- Three fingers of a child pull this piece back to shut a toy claw: 20 to 40 N in play, 150 N in a hard squeeze, often off centre.
- Datum: midway between its two link pins, in the rest position; x forward.
- Link pins: 12.1 mm across, at y = ±14.5, each holding back with half the pull. They must turn freely.
- Guides: parallel edges 74 mm apart, and plates on both faces with 3.4 mm between them. The plates cover everything beyond y = ±29.6, so the fingers must stay inside that.
- Front stop at x = 9. The wall behind is at x = −87.1, and the piece moves back by up to 25.3 mm without touching it.
- The palm rests at x = −104.1. The fingers must pull within 70 mm of it and need at least 45 mm across.
- Used indoors; 10,000 a year.

The guides and plates ask for a flat piece, so it is laser-cut from 3 mm plywood, with the face grain along the two cross bars that the pull bends.

It is 73.4 mm wide for 0.3 mm of play at each side, and 69 mm long, which leaves 1.8 mm behind it at full travel. The 58 mm of straight edge keeps it from jamming: with friction of 0.4 the pull would have to be 72.5 mm off centre.

The finger window is 53 mm wide, 3 mm clear of the plates. Its rear edge is bowed by 5.5 mm where the fingers pull, 55 mm from the palm in the middle and 60 mm at the sides. The rear bar is 10.5 mm deep at its thinnest. As a beam free at its ends it sees about 25 MPa at 150 N, spread over the finger window.

The front bar is 18 mm deep with 12.5 mm holes. That leaves 2.75 mm in front of each pin, the spot to test first.

The model, in build123d:

```python
"""Slider. Origin midway between its pins."""

from build123d import *

T = 3  # basswood plywood, for every wooden piece; set it to each batch's gauged thickness, and all fits follow
HOLE = 12.5  # all pin holes
SLIDE_PLAY = 0.3  # at each side of the slider
PIVOT_Y = 38.5
CRANK = 24  # jaw pivot to drive pin
SLIDER_PIN_Y = PIVOT_Y - CRANK  # the links pull straight and square to the cranks as the jaws meet
CORNER_R = 5.5
WINDOW_W = 74
SLIDER_L = 69
SLIDER_W, PIN_BAR = WINDOW_W - 2 * SLIDE_PLAY, 18
FINGER_L, FINGER_W, FINGER_BOW = 40.5, 53, 5.5

front, side = -PIN_BAR / 2, FINGER_W / 2
rear = front - FINGER_L + FINGER_BOW
with BuildPart() as slider:
    with BuildSketch():
        with Locations((PIN_BAR / 2, 0)):
            RectangleRounded(SLIDER_L, SLIDER_W, CORNER_R, align=(Align.MAX, Align.CENTER))
        with Locations((0, SLIDER_PIN_Y), (0, -SLIDER_PIN_Y)):
            Circle(HOLE / 2, mode=Mode.SUBTRACT)
    extrude(amount=T)
    # Finger window, bowed where the fingers pull
    with BuildSketch() as window:
        with BuildLine():
            Polyline((rear, -side), (front, -side), (front, side), (rear, side))
            ThreePointArc((rear, side), (rear - FINGER_BOW, 0), (rear, -side))
        make_face()
        fillet(window.vertices(), CORNER_R)
    extrude(amount=T, mode=Mode.SUBTRACT)

result = slider.part
```
